One of four hydraulic rams that raise a loaded vehicle body. Datum: the barrel's floor, on which the ram stands when lowered; heights in mm.
- Barrel bore 100.5, with guide bands for a 100 rod at 110 to 125 and 155 to 170, seal at 180, wiper at 201; the barrel ends at 210
- The tray that it lifts: underside at 275, 29 thick, with a 66 hole
- Between ram and tray: disc springs, 64 inside and 125 outside, 54 high
- Above the tray: an M60 x 2 locknut, 17 high
- Oil comes from above, through valves that need 28 of G3/8 thread in the ram's top, and must reach the chamber below.
- It rises 103 and must start under full load.
- 114 kN; oil up to 16 MPa
- Dusty; weight lowers it. 80 a year.

At 100 mm diameter, 114 kN needs 14.5 MPa, inside the 16 available. I turn the ram from C45, then grind and hard-chrome it for seal and dust.

The shoulder stands at 221 mm, one spring stack below the tray. Above it a 63.5 mm neck centres the springs and passes the tray, and M60 x 2 thread ends at 321, level with the nut's top. A plain round top would give no hold while the locknut is driven, and the ram would turn with it. So the top face has two 8 mm holes, 10 deep, on a 42 mm circle, for a pin spanner.

A 15.25 mm bore leads oil down from a G3/8 port 30 mm deep. Standing on a flat floor, the rim would keep oil from part of the area, so a groove 10 mm wide and 1.5 deep crosses the foot and feeds the gap around it.

The rim must also be narrow for a sure start, as oil can only creep in under it. Around an 80 mm recess, 2190 mm² would stand on the floor, and the other 5660 mm² would lift 91 kN at 16 MPa, not 114. So the recess inside the rim is 93 mm wide at the foot. Then 7300 mm² lift 117 kN from the start, and the rim bears 205 MPa, below the yield of C45 and of the barrel's S355.

The foot's taper is 5 mm high. Raised by 103, full diameter begins at 108, just below the lowest guide band.

The part in CadQuery (millimetres):

```python
"""Ram. Its shoulder carries the tray on the disc springs, which its neck guides; a nut above the tray keeps them in place."""

import cadquery as cq

LEAD = 1  # lead-in chamfer
SLIP = 0.04
SEAT_Z = 470
RING_H = 56
TRAY_T = 29
TRAY_TOP = SEAT_Z - RING_H
TRAY_Z = TRAY_TOP - TRAY_T
SPRING_H = 54
RAM_D = 100
RAM_NECK = 63.5
RAM_Z = 110
RAM_NUT_H = 17
OIL_GROOVE_W, OIL_GROOVE_DEPTH = 10, 1.5  # across the ram's foot: oil passes its rim while it stands on the barrel's floor
FOOT_RECESS = 93  # leaves a rim so narrow that the oil lifts the full load off the floor
SPANNER_HOLE, SPANNER_DEPTH, SPANNER_CIRCLE = 8, 10, 42  # a pin spanner holds the ram while its locknut is driven
SPRING_Z, RAM_TOP = TRAY_Z - SPRING_H, TRAY_TOP + RAM_NUT_H
PORT_D = 16.66
PORT_DRILL = 15.25
PORT_DEPTH = 30
NUT_THREAD = 60

RAM_L, RAM_END, RAM_THREAD_L = SPRING_Z - RAM_Z, RAM_TOP - RAM_Z, RAM_NUT_H + 3
THREAD_RELIEF = (NUT_THREAD - 3, 3)

relief_d, relief_w = THREAD_RELIEF
nose = RAM_END - RAM_THREAD_L
body_d = RAM_D - SLIP

# (diameter, z) points, both with rising z
outside = [
    (RAM_D - 3, 0),
    (body_d, 5),
    (body_d, RAM_L - LEAD),
    (body_d - 2 * LEAD, RAM_L),
    (RAM_NECK, RAM_L),
    (RAM_NECK, nose - relief_w - LEAD),
    (RAM_NECK - 2 * LEAD, nose - relief_w),
    (relief_d, nose - relief_w),
    (relief_d, nose),
    (NUT_THREAD, nose),
    (NUT_THREAD, RAM_END - LEAD),
    (NUT_THREAD - 2 * LEAD, RAM_END),
]
bore = [
    (FOOT_RECESS, 0),
    (FOOT_RECESS - 4, 2),
    (PORT_DRILL, 2),
    (PORT_DRILL, RAM_END - PORT_DEPTH),
    (PORT_D, RAM_END - PORT_DEPTH),
    (PORT_D, RAM_END),
]

oil_groove = cq.Workplane("XY").box(RAM_D, OIL_GROOVE_W, OIL_GROOVE_DEPTH, centered=(True, True, False))

result = (
    cq.Workplane("XZ")
    .polyline([(d / 2, z) for d, z in outside + bore[::-1]])
    .close()
    .revolve(360, (0, 0, 0), (0, 1, 0))
    .cut(oil_groove)
    .faces(">Z")
    .workplane(origin=(0, 0, RAM_END))
    .pushPoints([(SPANNER_CIRCLE / 2, 0), (-SPANNER_CIRCLE / 2, 0)])
    .hole(SPANNER_HOLE, SPANNER_DEPTH)
)
```
